A printed plastic box on an exoskeleton wearer's back needs a lid. Datum: middle of the box's rim; X to the wearer's right, Y up.

- The box measures 300 × 166 mm outside, with 18 mm corners and 3 mm walls.
- M4 threads lie at X ±138, Y ±71. Box and lid may shrink differently.
- The battery's rear face is level with the rim, centred at Y −40. Behind it lies a foam pad 6 mm thick.
- A 2.5 mm wall in the box surrounds an opening of 153 × 75 mm about the battery, and ends at the rim. In a fall on the back the lid must rest on it and not press on the cells.
- Two boards between X −64 and 130, Y 4 and 78, give off heat.
- The wearer leans on chairs, so nothing may stick out or have a sharp edge.
- 40 a year.

The foam asks for 6 mm of room behind the rim. With a 3 mm roof the lid becomes 9 mm thick, and its outer edge is rounded by 6 mm for the chair back.

It is sintered in PA12 and painted, as 40 a year don't repay a mould. Inside, a wall of the same plan as the battery's meets it at the rim, so a fall passes from lid to box round the cells. Three ribs, 2 mm wide, stiffen the flat roof and stay clear of the foam.

Over 276 mm between screws, small differences in shrinkage add up. So the screw holes are slots of 5.8 × 4.8 mm, long way across the lid. The heads sink into 9 mm recesses and bear on 4 mm of plastic.

Fifteen slots of 44 × 3 mm let warm air out. They spread 171 mm about the middle, over the full width of one board and most of the other's.

The part in CadQuery (millimetres):

```python
"""Box lid. X to the wearer's right, Y up, Z rearward; the origin is in the middle of the box's floor, on its outer face, so the rim lies at Z 56."""

import cadquery as cq

WALL = 2  # width of the ribs
BOX = (300, 166, 56)
BOX_WALL = 3
BOX_R = 18
LID_T = 9
LID_SCREWS = [(x, y) for x in (-138, 138) for y in (-71, 71)]
LID_SLOT, LID_RECESS_D = (5.8, 4.8), 9  # as wide as an ISO 273 coarse hole, and longer, since lid and box shrink differently
BATTERY = (152, 74, 47)
BATTERY_AT = (0, -40)
TRAY_WALL = 2.5
POWER_AT = (64, 41)


def level(z):
    return cq.Workplane("XY", origin=(0, 0, z))


def rounds(spots, d, z0, z1):
    """Bosses of diameter d from z0 to z1 at each spot."""
    return level(z0).pushPoints(spots).circle(d / 2).extrude(z1 - z0)


def battery_walls(z0, z1):
    """Box and lid meet on these walls, which take a fall on the back past the cells."""
    length, width = (side + 1 for side in BATTERY[:2])
    return (
        level(z0)
        .center(*BATTERY_AT)
        .rect(length + 2 * TRAY_WALL, width + 2 * TRAY_WALL)
        .rect(length, width)
        .extrude(z1 - z0)
    )


w, h, deep = BOX
lid = (
    level(deep)
    .rect(w, h)
    .extrude(LID_T)
    .edges("|Z")
    .fillet(BOX_R)
    .faces(">Z")
    .edges()
    .fillet(6)
)
cavity = (
    level(deep)
    .rect(w - 2 * BOX_WALL - 2, h - 2 * BOX_WALL - 2)
    .extrude(LID_T - BOX_WALL)
    .edges("|Z")
    .fillet(BOX_R - BOX_WALL)
)
lid = lid.cut(cavity)

# ribs
rib_h = LID_T - BOX_WALL - 1
lid = lid.union(level(deep + 1).center(0, 10).rect(w - 2 * BOX_WALL, WALL).extrude(rib_h))
lid = lid.union(
    level(deep + 1).pushPoints([(-102, 0), (102, 0)]).rect(WALL, h - 2 * BOX_WALL).extrude(rib_h)
)

lid = lid.union(rounds(LID_SCREWS, 13, deep, deep + LID_T - 2))
lid = lid.cut(level(deep).pushPoints(LID_SCREWS).slot2D(*LID_SLOT).extrude(LID_T))
lid = lid.cut(rounds(LID_SCREWS, LID_RECESS_D, deep + 4, deep + LID_T))
lid = lid.union(battery_walls(deep, deep + LID_T - 2))

# vents over the boards
lid = lid.cut(
    level(deep).center(0, POWER_AT[1]).rarray(12, 1, 15, 1).slot2D(44, 3, 90).extrude(LID_T)
)

result = lid
```
